- Moving contact of one motor pole: it closes the circuit between two fixed contacts and opens it at both ends at once.
- Datum: middle of its underside, y along the current.
- Contact tips, 4.5 mm across, are welded underneath at y ±8.5.
- Carrier: a plastic bar 6 mm thick in y, with a window through it. The window is 5.4 mm wide where the bridge rests and 7.4 mm wide further up, where the bridge goes in.
- Spring on top: 4.6 mm outside, 3.8 mm inside. It presses with 2.6 N, rising to 3.9 N as the carrier runs on 1.5 mm.
- The bridge must tilt a little to seat on both contacts, but not slip out lengthwise.
- Current: 9 A in service, 20 A continuously, 90 A when a motor starts.
- 900,000 a year.

Twenty amperes through a small part calls for copper. The neck is 5 mm wide, to suit the window, and 1.2 mm thick: 20 / 6 = 3.3 A/mm².

Outside the carrier the bridge widens to 7 mm, which carries the tips and still passes the upper part of the window. The shoulders stand 6.5 mm apart round the 6 mm bar. They keep the bridge from slipping out and leave 0.25 mm a side for it to tilt. The ends reach 0.5 mm past the tips, so the length is 22.5 mm.

A peg, 3.2 mm across and 0.7 mm high, centres the spring. It is half-sheared out of the strip, so it costs no extra piece, and 0.5 mm of metal still joins it all round. There the current crowds to about 20 / 4.7 = 4.3 A/mm², over a very short length. One die forms the peg and blanks the outline.

The model, in build123d:

```python
"""Main bridge."""

from build123d import *

PLAY = 0.25
MAIN_T = 1.2
MAIN_ARM = 7
MAIN_NECK = 5
MAIN_TIP_D = 4.5
MAIN_TIP_Y = 8.5
BAR = 6
MAIN_PEG = (3.2, 0.7)
STANDING = (Align.CENTER, Align.CENTER, Align.MIN)
CUT = Mode.SUBTRACT


def bridge_outline(arm, neck, tip_y, tip_d):
    end, shoulder = tip_y + tip_d / 2 + 0.5, BAR / 2 + PLAY
    quarter = [(neck / 2, shoulder), (arm / 2, shoulder), (arm / 2, end)]
    half = [(x, -y) for x, y in reversed(quarter)] + quarter
    return half + [(-x, y) for x, y in reversed(half)]


CORNER_R = 0.25
MAIN_BRIDGE = bridge_outline(MAIN_ARM, MAIN_NECK, MAIN_TIP_Y, MAIN_TIP_D)


def bridge(outline, thickness, peg_d, peg_h):
    """The tips go underneath; a half-sheared peg on top centres the spring."""
    with BuildPart() as part:
        with BuildSketch() as blank:
            Polygon(*outline, align=None)
            fillet(blank.vertices(), CORNER_R)
        extrude(amount=thickness)
        Cylinder(peg_d / 2, thickness + peg_h, align=STANDING)
        Cylinder(peg_d / 2, peg_h, align=STANDING, mode=CUT)
    return part.part


result = bridge(MAIN_BRIDGE, MAIN_T, *MAIN_PEG)
```
